To clamp the cord, an electrician turns this nut on the tail of a connector housing. It carries a metal conduit adapter, which does the pushing. Stations in mm run forward from the face between nut and adapter, with the gland slack.

- Tail: M39 × 1.5 from 0 to 10.5, then a shoulder and a tube 42.4 across that widens slightly forward. Twelve lengthwise notches, 2.4 wide with floors at radius 18, are usable from 0 to 10.8. The nut advances 5.
- Adapter: an octagon 53.6 across flats and 7 thick, with holes for two 2.9 × 16 tapping screws in opposite corners, at radius 24.7. A round recess in its face, 43.1 across and 5.3 deep, must be centred on the thread.

Tightening takes 4 N m, and the adapter then pulls back with up to 600 N. Once set, the nut must not come loose without a tool. It is used outdoors, and we make 50,000 a year.

The nut has to pull the adapter forward, keep it centred and stay where it is set. I mould it in PA6 V0 with the thread formed by an unscrewing core.

The thread stops at 5.5 mm, because the nut advances 5 mm toward a shoulder at 10.5. A collar 3 mm long carries it on rearward, to 8.5 mm in all. The collar is 42.8 mm across and centres the adapter in its recess. In front, a 43.2 mm skirt slides over the tube.

The adapter screws bite in two corners of the octagon, which leave about 2.9 mm of plastic outside each 2.2 mm pilot hole; a flat would leave 1 mm. Each takes 300 N over 9 mm: 300/(π × 2.9 × 9) = 3.7 MPa.

A third corner holds a radial 2.2 mm locking screw, whose flat tip stands in a notch. It sits at 5.8 mm, so after the full advance it is still within the notch's 10.8 mm.

The other corners are cored from the rear, behind a 2 mm front wall, to avoid thick plastic.

The part in build123d (millimetres):

```python
"""Gland nut. Stands on the face that the adapter lies on."""

from math import radians, tan
from build123d import *

DRAFT = 0.6
TUBE_L = 65
TAIL_M = 39
NOTCH_R = 18
NUT_Z = -64.5
NUT_L = 11
NUT_FLATS = 53.6
NUT_CORNER = 4
NUT_TRAVEL = 5
SKIRT_R, NUT_SCREWS_AT, PILOT_D = 21.6, 24.7, 2.2
NUT_COLLAR_R, NUT_COLLAR_L = 21.4, 3  # carries the thread on and centres the adapter
LOCK_L = 9.5
LOCK_BACK = 5.2
LOCK_PILOT_D = 1.75
LOCK_SEAT_D = 4.6
LOCK_SEAT_R = NOTCH_R + LOCK_L - 0.4  # the tip bottoms in its notch before the head seats
NUT_BACK = NUT_Z - NUT_L
NUT_THREAD_L = -TUBE_L - NUT_TRAVEL - NUT_BACK


def cored(d, z0, z1, at=((0, 0),), draft=DRAFT):
    """Holes of diameter d at z0 that widen by the draft toward z1."""
    with BuildSketch(Plane.XY.offset(z1)) as mouths:
        with Locations(*at):
            Circle(d / 2 + abs(z1 - z0) * tan(radians(draft)))
    extrude(mouths.sketch, z0 - z1, taper=draft, mode=Mode.SUBTRACT)


def pair(r):
    return (r, 0), (-r, 0)


def octagon(flats, corner):
    with BuildSketch() as outline:
        RegularPolygon(flats / 2, 8, major_radius=False)
        fillet(outline.vertices(), corner)
    return outline.sketch


with BuildPart() as part:
    extrude(octagon(NUT_FLATS, NUT_CORNER), NUT_L, taper=DRAFT)
    fillet(part.edges().group_by(Axis.Z)[-1], 0.5)
    with BuildSketch():
        Circle(NUT_COLLAR_R)
    extrude(amount=-NUT_COLLAR_L, taper=4)
    Hole(TAIL_M / 2)
    cored(2 * SKIRT_R, NUT_THREAD_L, NUT_L)
    with BuildSketch():  # cored between the corners that take screws
        add(octagon(NUT_FLATS - 3.6, NUT_CORNER - 1.8))
        Circle(SKIRT_R + 1.2, mode=Mode.SUBTRACT)
        Rectangle(2 * NUT_FLATS, PILOT_D + 4.3, mode=Mode.SUBTRACT)
        Rectangle(LOCK_SEAT_D + 1, 2 * NUT_FLATS, align=(Align.CENTER, Align.MIN), mode=Mode.SUBTRACT)
        Rectangle(1.5, 2 * NUT_FLATS, mode=Mode.SUBTRACT)
    extrude(amount=NUT_L - 2, taper=DRAFT, mode=Mode.SUBTRACT)
    cored(PILOT_D, 0, NUT_L, pair(NUT_SCREWS_AT))
    with Locations(Plane((0, NUT_FLATS, NUT_L - LOCK_BACK), z_dir=(0, 1, 0))):
        CounterBoreHole(LOCK_PILOT_D / 2, LOCK_SEAT_D / 2, NUT_FLATS - LOCK_SEAT_R, NUT_FLATS)

result = part.part
```
